Design the propeller for the anticlockwise rotors (seen from above) of a four-rotor camera aircraft. Each must lift about 12 N at 6,700 rpm, with 0.3 N m from the motor, and hover at about half that thrust.

It sits on the motor's flat face, our datum. A 5 mm shaft stands 21 mm above this, and its nut needs the top 7 mm. Two drive pins, 2.5 mm across and 3 mm high, stand opposite each other at 6 mm radius. On the clockwise motors they stand at 9 mm, and a propeller must not seat on the wrong one.

The frame passes underneath, up to 8 mm below the datum, so keep the blades above the datum. The capsule wall is 141 mm from the shaft; stay within 125 mm radius. A hundred a year, flown outdoors.

A hundred a year of a special shape doesn't justify a mould, so the propeller is sintered in PA12, then reamed and balanced.

- Six blades reach 119 mm radius, 22 mm short of the capsule. Their pitch is 170 mm, with the root angle held at 38°.
- The chord is widest, 23.5 mm, at 70 mm radius. The thickness falls from about 4.5 mm at the hub to 1 mm at the tip.
- Near the root, a blade's 2 N of thrust bends it with about 7 MPa. The centrifugal pull of some 90 N over 33 mm² adds about 3 MPa. Sintered nylon takes 10 MPa, though its fatigue life needs a test.
- The hub is 14 mm high, which leaves the nut its 7 mm, and 28 mm across.
- Two 2.6 mm holes, 3.5 mm deep, take the pins at 6 mm radius only, so the wrong motor's pins hold the hub off. Each pin carries 0.3 / 0.012 = 25 N, about 3 MPa on the nylon.

The part in CadQuery (millimetres):

```python
"""Propeller CCW."""

import math
import cadquery as cq

DRIVE_PIN_HOLE = 2.6
DRIVE_PIN_DEPTH = 3.5
DRIVE_PIN_R = {"CCW": 6, "CW": 9}
SHAFT_D = 5
HUB_D, HUB_H, HUB_BORE = 28, 14, SHAFT_D + 0.02
BLADES = 6
BLADE_PITCH = 170
BLADE_ROOT_ANGLE = 38
BLADE_EDGE = 0.8
BLADE_ROWS = ((11, 10.5, 4.6), (25, 12, 3.8), (40, 17, 3), (55, 21.5, 2.5), (70, 23.5, 2.1), (85, 22.5, 1.8),
              (98, 19.5, 1.5), (109, 14.5, 1.3), (116, 9.5, 1.1), (119, 4.5, 1))  # radius, chord, thickness


def blade_section(radius, chord, thickness):
    """A cambered aerofoil with a blunt trailing edge, set at the pitch angle."""
    angle = min(math.degrees(math.atan(BLADE_PITCH / (2 * math.pi * radius))), BLADE_ROOT_ANGLE)
    stations = ((1, 0), (0.75, 0.55), (0.5, 0.9), (0.27, 1), (0.09, 0.65))  # share of the chord, share of the thickness

    def skin(share, full, side):
        return chord * (0.5 - share), 0.16 * chord * (share * (1 - share) - 0.15) + side * (BLADE_EDGE + full * (thickness - BLADE_EDGE)) / 2

    points = [skin(*s, 1) for s in stations] + [skin(0, 0, 0)] + [skin(*s, -1) for s in reversed(stations)]
    chord_dir = (0, math.cos(math.radians(angle)), math.sin(math.radians(angle)))
    plane = cq.Plane(origin=(radius, 0, 0), xDir=chord_dir, normal=(1, 0, 0))
    return cq.Workplane(plane).spline(points).close().val()


def bladed_hub():
    sections = [blade_section(*row) for row in BLADE_ROWS]
    blade = cq.Workplane(obj=cq.Solid.makeLoft(sections)).translate((0, 0, HUB_H / 2))
    hub = (
        cq.Workplane("XY")
        .circle(HUB_D / 2)
        .extrude(HUB_H)
        .edges("%CIRCLE")
        .fillet(1)
        .faces(">Z")
        .workplane()
        .hole(HUB_BORE)
        .faces("<Z")
        .edges(cq.selectors.RadiusNthSelector(0))
        .chamfer(0.5)
    )
    for i in range(BLADES):
        hub = hub.union(blade.rotate((0, 0, 0), (0, 0, 1), i * 360 / BLADES))
    return hub


blades = bladed_hub()
hand = "CCW"

drive_pins = (
    cq.Workplane("XY")
    .polarArray(DRIVE_PIN_R[hand], 0, 360, 2)
    .circle(DRIVE_PIN_HOLE / 2)
    .extrude(DRIVE_PIN_DEPTH)
)

result = blades.cut(drive_pins)
```
